Between a machine's end wall and the cover of the roller table there is an open stretch where a tray passes. Design the bar that runs along each side of it and keeps a passing arm from dropping in.

The wall's face is the datum. It is 10 mm aluminium with an M8 tapped through hole on the bar's axis. The table cover begins 269 mm out, and the bar must not touch it. A bearing housing stands below, its top 11 mm under the axis. The bar is held at the wall only.

Take 100 N from a leaning hand at the free end. The hall is dusty and dry. Eight a year.

It is a cantilever, and its sag over the bearing housing decides the diameter. Bright C45 bar of 14 mm, 260 mm long, ends 9 mm short of the cover. Under 100 N its tip drops 1.5 mm, with 4 mm free below. A 10 mm bar would drop nearly 6 mm and leave only 1 mm of wall round an M8 thread.

The bar is sawn to length, then faced square and drilled 25 mm deep in one end on the lathe. Left from the saw, a face 0.2 mm out of square over its 14 mm would put the tip 3.7 mm off. M8 thread runs 19 mm of that, for a stud that screws into the wall. The flat turned face then bears on the wall and takes the bending, as long as the stud keeps it shut. At the threaded end 26 N m on about 240 mm3 makes 108 MPa, which C45 carries easily. Zinc plating keeps it from rusting under hands.

To keep the face shut under 26 N m the stud must pull with about 11 kN, which takes some 18 N m of tightening, and a smooth round bar gives a spanner no hold. So two flats are milled at the free end, 10 mm across and 10 mm long, where there is hardly any bending. A plain sawn rim would be sharp there, just where a hand leans, so the lathe turns a 3 mm chamfer on it. The flats lie 2 mm deep, and would cut a 1 mm chamfer away and leave two sharp edges. Their shoulders are filed smooth.

The model, in CadQuery:

```python
"""Guard rod."""

import cadquery as cq

ROD_D = 14
ROD_L = 260
ROD_TAP = 19
ROD_DRILL = 25
ROD_FLATS = 10  # across the flats
ROD_FLATS_L = 10
ROD_CHAMFER = 3  # deeper than the flats, so that it breaks their ends too


def half_section(*points):
    """A section of (radius, z) points, to be revolved about z."""
    return cq.Workplane("XZ").polyline(points).close()


tapped_hole = half_section(
    (0, 0), (4, 0), (4, ROD_TAP), (3.4, ROD_TAP), (3.4, ROD_DRILL - 2), (0, ROD_DRILL)
).revolve(360, (0, 0), (0, 1))  # M8

flats = (  # flats for a spanner
    cq.Workplane("XY", origin=(0, 0, ROD_L - ROD_FLATS_L))
    .pushPoints([(s * (ROD_FLATS + ROD_D) / 2, 0) for s in (-1, 1)])
    .rect(ROD_D, ROD_D)
    .extrude(ROD_FLATS_L)
)

rod = (
    cq.Workplane("XY")
    .circle(ROD_D / 2)
    .extrude(ROD_L)
    .faces(">Z")
    .edges()
    .chamfer(ROD_CHAMFER)
    .cut(tapped_hole)
    .cut(flats)
)

result = rod
```
